We need a stiffener for the foot of a welding robot's steel pedestal. One stands upright in the middle of each side.

Take the corner where the column's face meets the foot plate as the datum.
- **Column:** 220 mm square tube, 8 mm wall, 460 mm tall, welded to the foot plate all round. That fillet runs through the datum corner.
- **Foot plate:** 20 mm thick, extending 130 mm out from the column's face. Floor anchors are at the plate's corners, well clear.

The robot tilts the column with up to 1,300 N m, in any direction. Assume that the two stiffeners in line with the tilt carry all of it. The pedestal is of weldable mild steel and is painted afterwards, indoors. Four go on each robot, 4,000 a year.

A flat triangle of 10 mm S235 plate does this. It welds to the pedestal's mild steel and needs only one laser cut, with no bending or machining.

It runs 115 mm out along the foot, which leaves 15 mm of plate for the weld round its end, and 160 mm up the column. The inner corner is cut off by 8 mm so that the column's own fillet weld passes through. The outer tips end in blunt 15 mm edges, since a sharp tip would burn away under the arc.

The middles of two opposite gussets are about 335 mm apart, so each takes 1,300 / 0.335 = 3.9 kN. Across the narrowest section, about 97 × 10 mm, that is 4 MPa. The plate is there for stiffness and sound welds; strength doesn't decide it.

CAD program (build123d, mm):

```python
"""Pedestal gusset."""

import math
from build123d import *

GUSSET = [(0, 8), (8, 0), (115, 0), (115, 15), (15, 160), (0, 160)]
GUSSET_THICK = 10


def way(side):
    return Vector(*(float(side[0] + "1") * (axis == side[1]) for axis in "XYZ"))


def across(axis, level):
    return {"X": Plane.YZ.offset(level), "Y": Plane.XZ.offset(-level), "Z": Plane.XY.offset(level)}[axis]


def outline(corners):
    """A sketch through corners (a, b) or (a, b, radius)."""
    turn = sum(p[0] * q[1] - q[0] * p[1] for p, q in zip(corners, [*corners[1:], corners[0]]))
    with BuildSketch() as sketch:
        Polygon(*[c[:2] for c in corners][::1 if turn > 0 else -1], align=None)
        for a, b, r in (c for c in corners if len(c) > 2 and c[2]):
            fillet(sketch.vertices().sort_by_distance((a, b, 0))[0], r)
    return sketch.sketch


def pad(axis, start, end, sketch, draft=0, edge=0, mode=Mode.ADD):
    """Extrudes a sketch or a list of corners along an axis, with draft and a rounded far edge."""
    face = (across(axis, start) * (outline(sketch) if isinstance(sketch, list) else sketch)).face()
    along = way("+" + axis) * math.copysign(1, end - start)
    with BuildPart() as boss:
        extrude(face if face.normal_at().dot(along) > 0 else -face, abs(end - start), taper=draft)
        if edge:
            fillet(boss.faces().sort_by(Axis((0, 0, 0), along))[-1].edges(), edge)
    add(boss.part, mode=mode)


with BuildPart() as gusset:
    pad("Y", -GUSSET_THICK / 2, GUSSET_THICK / 2, GUSSET)

result = gusset.part
```
